A circuit board that senses magnetic floor tape rides just above the floor under a vehicle's nose, where dust and grit fly. House it from below: the board is 220 x 22 x 1.6, with M3 screws at 104 either side of its middle, solder points 2.5 deep underneath out to 95, and a plug on top that needs 8 mm. A flat aluminium lid closes the housing 38 above the floor and carries it by M4 screws at 119 either side; the plug's lead leaves upward through a 38 x 12 window in the lid. The board's underside should be 28 above the floor, the housing no lower than 20, and nothing may disturb the tape's field. Yearly: 60.

The field rules out steel, and 60 a year don't pay for a mould. So the case is milled from a sawn length of aluminium flat bar, 6061-T6, 250 x 32 x 16, and anodised against grit.

Two pocket levels do the work. The upper one, 224 x 26, stops 6 above the bottom and leaves a step at each end on which the board lies, 28 above the floor. Between the steps a well 196 long goes down to a 3 mm floor, which gives the solder points 3 mm of room. Above the board 8.4 mm remain for the plug.

The long walls are 3 thick. The ends are 13, enough for the lid's M4 threads, while the M3 threads go through the steps. Pocket corners of 4.5 suit an 8 mm cutter, and everything is reached from above in one clamping.

The part in OpenSCAD (millimetres):

```openscad
// Guide case, open side up; z = 0 is its underside, 22 above the floor.

$fn = 96;

GUIDE_L = 250;
GUIDE_W = 32;
GUIDE_H = 16;
GUIDE_SCREW_X = 119;
GUIDE_POCKET = [224, 26];
GUIDE_WELL_L = 196;
GUIDE_CORNER = 4.5;
GUIDE_STEP = 6;
GUIDE_FLOOR = 3;
GUIDE_BOARD_SCREW_X = 104;
eps = 0.01;

module rounded_rectangle(length, width, r) {
    offset(r = r)
        square([length - 2 * r, width - 2 * r], center = true);
}

module case() {
    difference() {
        translate([-GUIDE_L / 2, -GUIDE_W / 2, 0])
            cube([GUIDE_L, GUIDE_W, GUIDE_H]);

        for (p = [[GUIDE_POCKET[0], GUIDE_STEP], [GUIDE_WELL_L, GUIDE_FLOOR]])
            translate([0, 0, p[1]])
                linear_extrude(height = GUIDE_H)
                    rounded_rectangle(p[0], GUIDE_POCKET[1], GUIDE_CORNER);

        for (s = [[GUIDE_BOARD_SCREW_X, 3], [GUIDE_SCREW_X, 4]], side = [-1, 1])
            translate([side * s[0], 0, -eps])
                cylinder(h = GUIDE_H + 2 * eps, d = s[1]);
    }
}

case();
```
